Loose leads get run over by castors. Our wheeled trainer needs a place on its column to hang a coil of 5 mm lead, up to about 1 kg, that a therapist can drop on and lift off with one hand.

The column's flat side is 5 mm aluminium with two M4 threads, level with each other and 38 mm apart; take the point midway between them as datum. The coil must not jump off when the machine rolls over a sill, and someone will sooner or later tug the lead with 100 N. Patients and staff brush past, so nothing sharp. Indoors, wiped with disinfectant, white like the column. We build 60 machines a year with one each.

At 60 a year a mould is hard to justify, and a bent metal hook would need its edges and tip dressed. Printed PA12 gives a thick, rounded form directly. It is then smoothed and painted white.

The foot is a 56 × 36 × 4 mm plate with 14 mm corners and two countersunk holes 38 mm apart. The hook is 24 mm wide, so it stays clear of both screw heads and a driver goes straight in.

From the foot the arm sags, runs outward and turns up. The tip stands about 60 mm out from the plate and some 42 mm above the trough, so a coil drops in easily but does not bounce out. The trough is rounded, to spare the lead. But rounding the side view alone would leave square edges along both flanks, 24 mm apart, and round the foot's front. Smoothing and paint hardly blunt such edges, and people and the lead rub on them. So the arm's edges, trough and tip included, have a 1.5 mm radius and the foot's front rim 1 mm. At its root the arm is 30 mm deep; 100 N at 60 mm is 6 N m, under 2 MPa there.

The part in build123d (millimetres):

```python
"""Cable hook."""

from build123d import *

LEFT, RIGHT = SIDES = (-1, 1)
HOOK_PITCH = 38
CLEARANCE = {3: 3.4, 4: 4.5, 5: 5.5, 6: 6.6, 8: 9}
SUNK_HEAD = 2.24
Z = Vector(0, 0, 1)
ON_BASE = (Align.CENTER, Align.CENTER, Align.MIN)
CUT = Mode.SUBTRACT


def facing(point, way):
    return Plane(point, z_dir=way).location


def pegs(points, way, d, length, mode=Mode.ADD):
    with Locations(*[facing(p, way) for p in points]):
        Cylinder(d / 2, length, align=ON_BASE, mode=mode)


def holes(points, way, d, depth):
    pegs(points, way, d, depth, CUT)


def countersunk(points, way, size, depth):
    holes(points, way, CLEARANCE[size], depth)
    head = SUNK_HEAD * size / 2
    with Locations(*[facing(p, way) for p in points]):
        Cone(head, size / 2, head - size / 2, align=ON_BASE, mode=CUT)


def outline(points, radius=0):
    """A closed outline with rounded corners; a third number in a point is its own radius."""
    with BuildSketch(mode=Mode.PRIVATE) as sketch:
        with BuildLine():
            Polyline(*[p[:2] for p in points], close=True)
        make_face()
        for p in points:
            if r := (p[2] if len(p) > 2 else radius):
                fillet(sketch.vertices().sort_by_distance((*p[:2], 0))[0], r)
    return sketch.sketch


def rounded(x0, x1, y0, y1, radius):
    return outline([(x0, y0), (x1, y0), (x1, y1), (x0, y1)], radius)


def raise_up(sketch, start, end, plane=Plane.XY, mode=Mode.ADD):
    extrude(plane.offset(start) * sketch, end - start, dir=plane.z_dir, mode=mode)


with BuildPart() as part:
    raise_up(rounded(-28, 28, -18, 18, 14), 0, 4)
    fillet(part.faces().sort_by(Axis.Z)[-1].edges(), 1)  # the foot's front rim
    side = [(-16, 2), (-24, 34, 20), (0, 66, 16), (42, 72, 2), (42, 64, 2), (8, 54, 12), (-2, 30, 14), (14, 2)]
    raise_up(outline(side), -12, 12, Plane.YZ)
    fillet([e for e in part.edges() if abs(e.center().X) > 11 and e.center().Z > 4.1], 1.5)  # both flanks of the arm, where people and the lead rub
    countersunk([(s * HOOK_PITCH / 2, 0, 4) for s in SIDES], -Z, 4, 4)

result = part.part
```
